Design one coil of a twelve-coil, eight-pole servo motor in star, with two coils in series in each of two branches a phase.

- Voltage wanted: 49 V between lines at 1,000 rpm. Peak flux through the coil: 2.08 mWb.
- Current: 23.4 A a phase continuous, 70 A for 3 s. Class F insulation, 155 C.
- Datum: tooth centre line, 63.55 from the motor axis, and the middle of the 100 mm stack.
- The former is 16.9 wide with round ends centred 50.2 each way; its flanges leave 10 along the tooth.
- A separator, 0.5 thick, stands 15 degrees to each side of the tooth, seen from the motor axis.
- Both ends are soldered into a board lying 68 to 70 behind the stack's middle.
- Phase leads lie behind that board from radius 68.1 outward; the coil's ends must stay inside them.
- Yearly need: 60,000.

49 V between lines is 40 V peak a phase, so 20 V a coil. At 1,000 rpm the electrical speed is 419 rad/s, and 20 / (419 x 0.00208) gives 23 turns.

The wire is 1.5 mm copper, 1.6 over its enamel, wound on the former. Each coil carries half the phase current: 11.7 / 1.77 = 6.6 A/mm2. The turns lie in five layers, each in the grooves of the one below, so a layer adds 1.41 mm instead of 1.63. The outermost wire still clears the separator by 0.33.

The wire runs straight through the slots and steps to its next place only at the front end, so the slot stays orderly.

The start goes straight back through the board. The finish would come out at radius 69.3, under the phase leads, so two 45-degree bends bring it in by 4 mm, to radius 65.3. Both tips stand 1.2 beyond the board for solder.

The part in CadQuery (millimetres):

```python
"""Stator coil."""

import math
import cadquery as cq

SHEET = 0.5
SHEETS = 200
STACK_L = SHEET * SHEETS
BOBBIN_H = 18
BOBBIN_END_PLAY = 0.2
BOBBIN_SEAT = STACK_L / 2 + BOBBIN_END_PLAY
WIRE_D = 1.6
WIRE_PITCH = 1.63
LAYER_PITCH = WIRE_PITCH * math.sin(math.radians(60))  # each layer lies in the grooves of the one below
COIL_HALF = 9.3  # from the tooth's middle to the first layer
LAYERS = ((-2.5, 6, 0, 0), (2, 4, 2.6, 0.6), (-1.5, 5, 3.2, 3.2), (2, 4, 5.8, 3.8), (-1.5, 5, 6.4, 6.4))  # outward and inward by turns: first place, places, and how far the first and last crossing rise at the front
WINDING = [(layer, first + k * (-1) ** layer, a + (b - a) * k / (places - 1)) for layer, (first, places, a, b) in enumerate(LAYERS) for k in range(places)]  # layer, place and rise: 23 turns
FINISH_JOG_Z, FINISH_JOG_R, FINISH_JOG_ANGLE = 9, 3, 45  # so far behind the stack the finish is bent inward, clear of the phase leads
RING_BOARD_T = 2
COIL_TIP = 1.2


def polar(radius, angle):
    return radius * math.cos(math.radians(angle)), radius * math.sin(math.radians(angle))


def lean(height, angle):
    return height * math.tan(math.radians(angle))


def coil_legs():
    """The wire's straight runs through the slots, from its start to its finish; half circles join them, and it crosses to its next place at the front."""
    seat = BOBBIN_SEAT
    tip = STACK_L / 2 + BOBBIN_H + RING_BOARD_T + COIL_TIP
    legs = []
    for turn, (down, up) in enumerate(zip(WINDING, WINDING[1:])):
        front = -seat - (down[2] + up[2]) / 2
        a, b = [(place * WIRE_PITCH, side * (COIL_HALF + layer * LAYER_PITCH)) for side, (layer, place, _) in ((-1, down), (1, up))]
        legs.append((cq.Vector(*a, seat if turn else tip), cq.Vector(*a, front)))
        legs.append((cq.Vector(*b, front), cq.Vector(*b, seat if turn < len(WINDING) - 2 else STACK_L / 2 + FINISH_JOG_Z)))
    # two bends take the finish to the middle of the window
    last, (along, rise) = legs[-1][1], polar(FINISH_JOG_R, FINISH_JOG_ANGLE)
    bend = cq.Vector(along - FINISH_JOG_R, 0, rise)
    start = last + bend
    across = start.x + bend.x
    end = start + cq.Vector(-across, 0, lean(across, 90 - FINISH_JOG_ANGLE))
    return legs + [(start, end), (end + bend, cq.Vector(0, last.y, tip))]


legs = coil_legs()
path = [cq.Edge.makeLine(*legs[0])]
for (start, end), (following, after) in zip(legs, legs[1:]):
    path.append(cq.Edge.makeTangentArc(end, (end - start).normalized(), following))
    path.append(cq.Edge.makeLine(following, after))

coil = (
    cq.Workplane("XY", origin=legs[0][0].toTuple())
    .circle(WIRE_D / 2)
    .sweep(cq.Wire.assembleEdges(path), transition="transformed")
)

result = coil
```
